- This piece ties a robot's hip drive to the plate that carries the torso. 40 a year.
- Datum: hip axis, on the face towards the drive; "up" is towards the torso.
- Drive: 110 mm housing. Its output bearing's outer ring, 90 mm, stands 3.1 mm proud and must be clamped here. Eight M5 screws arrive from the drive side, evenly spaced on a 100 mm circle, the top two 22.5° either side of straight up. An 80 mm output turns through the middle, with an 80 x 86 x 3 seal round it.
- Torso plate: 12.7 mm thick, upper face 138.5 mm up, its end against the drive-side face. In that end, 132.15 mm up: M6 threads at 0 and ±15 mm, 6 mm dowel holes at ±28.
- Peak torque 484 N m about the axis, shared with a second cheek.
- A round cover stands about the vertical waist axis, 41.5 mm inward of the datum face. Inner radius: 54 mm at 70 mm up, 60 at 87.

The torque lies in the plane of the piece, so a flat plate suits it: 7.94 mm 7075, laser-cut, with seats and holes milled, then anodised.

The bearing seat is 90 mm across and 3 mm deep. The ring stands 3.1 mm proud, so the plate meets it first and the screws always clamp it. An 86 mm bore leaves a 2 mm land on the ring and holds the seal. The eight M5 threads are cut in the plate itself, inside a round end of 59 mm radius.

Above that, the cover forces a neck. The plate's outer face is 49.4 mm from the waist axis, so a half width of 20 mm reaches 53.3 mm, just inside the 54. Even if this cheek took all 484 N m, the 40 x 7.94 mm neck would see about 230 MPa, under half of 7075's yield.

The head widens to 70 mm for dowels 56 mm apart. At half the torque each carries 4.3 kN; the three M6 screws only clamp.

The part in CadQuery (millimetres):

```python
"""Hip drive cheek. ."""

import math
import cadquery as cq

HIP_Z = 798
WAIST_Z = 948  # seat of the waist drive
FIT = 0.03  # play of a pilot in its bore
LEAD = 0.4  # lead-in chamfer
DOWEL_FIT = 0.02  # a dowel's hole is reamed this much under size in one part, and over size in the other
CLEAR = {2: 2.4, 2.5: 2.9, 3: 3.4, 4: 4.5, 5: 5.5, 6: 6.6, 8: 9}  # clearance holes

SPIGOT = 1.5  # height of the pilots between the parts of a drive

# the large drive, which seats on the cheek
PCD, TIE, TIE_COUNT = 100, 5, 8
ROLLER = (60, 90, 13)
PILOT = 3
FLANGE = 80
SEAL = FLANGE + 6

NOSE = 13  # of the medium drive, at the waist

PLATE_8 = 7.94
PLATE_13 = 12.7
HIP_TOP = WAIST_Z - NOSE + SPIGOT - HIP_Z  # upper face of the hip's top plate
HIP_TOP_DOWELS, HIP_DOWEL = (-28, 28), (6, 16)  # they carry the hip's torque: 4.3 kN each at its peak
HIP_TOP_SCREWS = (-15, 0, 15)

RIM_R = 59
NECK = 20  # half the width of the neck above the rim

# Round plate with a neck that widens towards the top plate
neck = (
    cq.Workplane("XY")
    .polyline([
        (NECK, 40), (NECK, 86), (35, 118), (35, HIP_TOP),
        (-35, HIP_TOP), (-35, 118), (-NECK, 86), (-NECK, 40),
    ])
    .close()
    .extrude(PLATE_8)
)
cheek = cq.Workplane("XY").circle(RIM_R).extrude(PLATE_8).union(neck)

# Corners, both sides at once: x, y, radius
for x, y, radius in [
    (NECK, math.sqrt(RIM_R**2 - NECK**2), 8),
    (NECK, 86, 20),
    (35, 118, 10),
    (35, HIP_TOP, 2),
]:
    cheek = (
        cheek.edges("|Z")
        .edges(cq.selectors.BoxSelector((-x - 1, y - 1, -1), (x + 1, y + 1, PLATE_8 + 1)))
        .fillet(radius)
    )

# Seat of the bearing's pilot in the underside, with its lead-in
seat = cq.Workplane("XY").circle((ROLLER[1] + FIT) / 2).extrude(PILOT)
cheek = (
    cheek.cut(seat)
    .faces("<Z")
    .edges(cq.selectors.RadiusNthSelector(-2))
    .chamfer(LEAD)
)

# The seal's bore, the threads of the tie screws, and the holes for the top plate
cheek = (
    cheek.faces(">Z")
    .workplane(origin=(0, 0, PLATE_8))
    .hole(SEAL)
    .polarArray(PCD / 2, 180 / TIE_COUNT, 360, TIE_COUNT)
    .hole(TIE)
    .pushPoints([(x, HIP_TOP - PLATE_13 / 2) for x in HIP_TOP_SCREWS])
    .hole(CLEAR[6])
    .pushPoints([(x, HIP_TOP - PLATE_13 / 2) for x in HIP_TOP_DOWELS])
    .hole(HIP_DOWEL[0] - DOWEL_FIT)
)

result = cheek
```
